- The part leads air and dirty water from a floor squeegee's suction chamber into its hose.
- Below: a level stainless plate, 4 mm thick, with a 26 mm hole. The part stands on its upper face, on the hole's axis, and may be joined to it for good.
- Above: a flexible suction hose of 32 mm bore, held by a clip. Hose and clip need 35 mm of straight grip, clear of the joint at the plate.
- The squeegee swings 20 degrees each way, and the hose then pulls sideways with up to 50 N at the top.
- Suction up to 17 kPa; grit, detergent and standing water.
- Needed: 200 a year.

The hose's bore fixes the outside at 32, a stock tube size, so I only saw a piece off and tumble its edges. A turned spigot with a barb would hold the hose too, but it costs a lathe job, and a clip does the holding.

The tube is 304 stainless like the plate, so the two can be welded, and standing water doesn't rust it.

A wall of 1.5 leaves a bore of 29. That is wider than the plate's 26 hole, so the tube doesn't narrow the way, and its foot stands on solid plate all round for the weld.

The length is 49.4: 35 for hose and clip, and about 14 below them for the bead. With 50 N at the top, the foot sees 2.5 N m on a section modulus of about 1,050 mm³. That is 2.4 MPa, so strength doesn't set the wall.

CAD program (CadQuery, mm):

```python
"""Squeegee outlet."""

import cadquery as cq

PLATE = 4
BLADE_H = 41
CARRIER_Z = BLADE_H + PLATE
OUTLET_D = 32
OUTLET_TOP = 100
MOUNT_GAP = 1.6
MOUNT_Z = CARRIER_Z + MOUNT_GAP + PLATE
OUTLET_WALL = 1.5
bore = OUTLET_D - 2 * OUTLET_WALL
outside = OUTLET_D
length = OUTLET_TOP - MOUNT_Z

ring = cq.Workplane("XY").circle(outside / 2).circle(bore / 2).extrude(length)

result = ring
```
